In a robot's wrist, a bridge between two cheeks carries the yaw actuator and passes up to 7 N m into one of them; 300 a year, indoors. From the pitch axis, with x toward the elbow and z up, the cheeks' inner faces are 62 mm apart, with M3 screws at x = -51, -41 and -31, a 3 mm dowel at x = -58.5 and a 3 mm diamond pin at x = -36, all at z = 42.5; the actuator, 56 mm across, stands on x = -78 with its face at z = 43 looking down, six M3 on a 50 mm circle and a turning 34 mm output. A bracket sweeps below with its top at z = 37.5, everything within 35 mm of the pitch axis is taken, and a lead comes up through a grommet for a 24 × 14 mm slot at x = -37.5, long side across.

The actuator's face must be at z = 43 and the bracket turns at 37.5, so only 5.5 mm is left under the face. The shelf uses 4.5 of it and keeps 1 mm of air. At full thickness it is 8 mm, enough for M3 threads and dowels in its sides.

It is milled from 6061 plate in two set-ups. The case stands in a pocket 3.5 mm deep and 56.2 wide, which centres it, and a 35.5 mm window clears the output. The nose is an arc of 36 mm radius about the yaw axis. The two pins in each side are 22.5 mm apart, so 7 N m puts 311 N on each and the screws only clamp. The slot for the grommet leaves about 5 mm of metal to the pocket. Side holes are tapped and reamed in a jig.

CAD program (CadQuery, mm):

```python
"""Shelf."""

import math
import cadquery as cq

WRIST_L = 78
M3, M3_CLEAR, M3_CORE, M3_SINK = 3, 3.4, 2.5, 6.72  # the sink takes an ISO 10642 head
DOWEL_D = 3
DOWEL_L = 8
LONG_DOWEL_L = 12
LEAD_IN = 0.3
SMALL_D, SMALL_LENGTH = 56, 45
OUTPUT_PROUD = 1
OUTPUT_DOWEL = 4
FRONT_PCD = 50
SPACER_T = 4.5
WINDOW_D = 35.5
REAR_T = 6
CHEEK_PIN = LONG_DOWEL_L - OUTPUT_DOWEL - SPACER_T  # how far a dowel enters a cheek
STANDOFF = OUTPUT_PROUD + SPACER_T  # from a case's face to the cheek
FORE_HALF = (SMALL_LENGTH + REAR_T) / 2
WRIST_HALF = FORE_HALF + STANDOFF
GROMMET_L = 24
GROMMET_W = 14
SHELF_Z, SHELF_T, SHELF_BACK, SHELF_R, J5_FACE = 38.5, 8, -24, 36, 43
SHELF_SCREWS, SHELF_SLOT_X = (-51, -41, -31), -37.5
SHELF_PINS = (-58.5, -36)  # blind pins in both cheeks carry the shelf's moment


def side_holes(body, xs, d, depth):
    """Blind holes at mid thickness, in from both sides of the shelf."""
    for side in (-1, 1):
        drills = (
            cq.Workplane("XZ", origin=(0, side * WRIST_HALF, SHELF_Z + SHELF_T / 2))
            .pushPoints([(x, 0) for x in xs])
            .circle(d / 2)
            .extrude(side * depth)
        )
        body = body.cut(drills)
    return body


def nosed_outline(plane, centre, radius, half, back):
    """A strip whose front end is an arc about the yaw axis."""
    corner = centre - math.sqrt(radius**2 - half**2)
    return (
        plane.moveTo(corner, -half)
        .lineTo(back, -half)
        .lineTo(back, half)
        .lineTo(corner, half)
        .threePointArc((centre - radius, 0), (corner, -half))
        .close()
    )


SHELF_POCKET_D = SMALL_D + 0.2

top = SHELF_Z + SHELF_T
shelf = nosed_outline(
    cq.Workplane("XY", origin=(0, 0, SHELF_Z)), -WRIST_L, SHELF_R, WRIST_HALF, SHELF_BACK
).extrude(SHELF_T)

# actuator pocket with its window, and the grommet slot
shelf = (
    shelf.faces(">Z")
    .workplane(origin=(-WRIST_L, 0, top))
    .cboreHole(WINDOW_D, SHELF_POCKET_D, top - J5_FACE)
    .faces(">Z")
    .workplane(origin=(SHELF_SLOT_X, 0, top))
    .slot2D(GROMMET_L, GROMMET_W, 90)
    .cutThruAll()
)

# lead-ins: all round the top, and the slot's lower rim
slot_rim = cq.selectors.BoxSelector(
    (SHELF_SLOT_X - GROMMET_W / 2 - 1, -GROMMET_L / 2 - 1, SHELF_Z - 1),
    (SHELF_SLOT_X + GROMMET_W / 2 + 1, GROMMET_L / 2 + 1, SHELF_Z + 1),
)
shelf = shelf.faces(">Z").edges().chamfer(LEAD_IN)
shelf = shelf.faces("<Z").edges(slot_rim).chamfer(LEAD_IN)

# case screws, countersunk from below
shelf = (
    shelf.faces("<Z")
    .workplane(origin=(-WRIST_L, 0, SHELF_Z))
    .polarArray(FRONT_PCD / 2, 0, 360, 6)
    .cskHole(M3_CLEAR, M3_SINK, 90, depth=J5_FACE - SHELF_Z)
)

# tapped holes and dowel holes for the cheeks
shelf = side_holes(shelf, SHELF_SCREWS, M3, 8)
shelf = side_holes(shelf, SHELF_SCREWS, M3_CORE, 8 + 1)
shelf = side_holes(shelf, SHELF_PINS, DOWEL_D, DOWEL_L - CHEEK_PIN + 1)

result = shelf
```
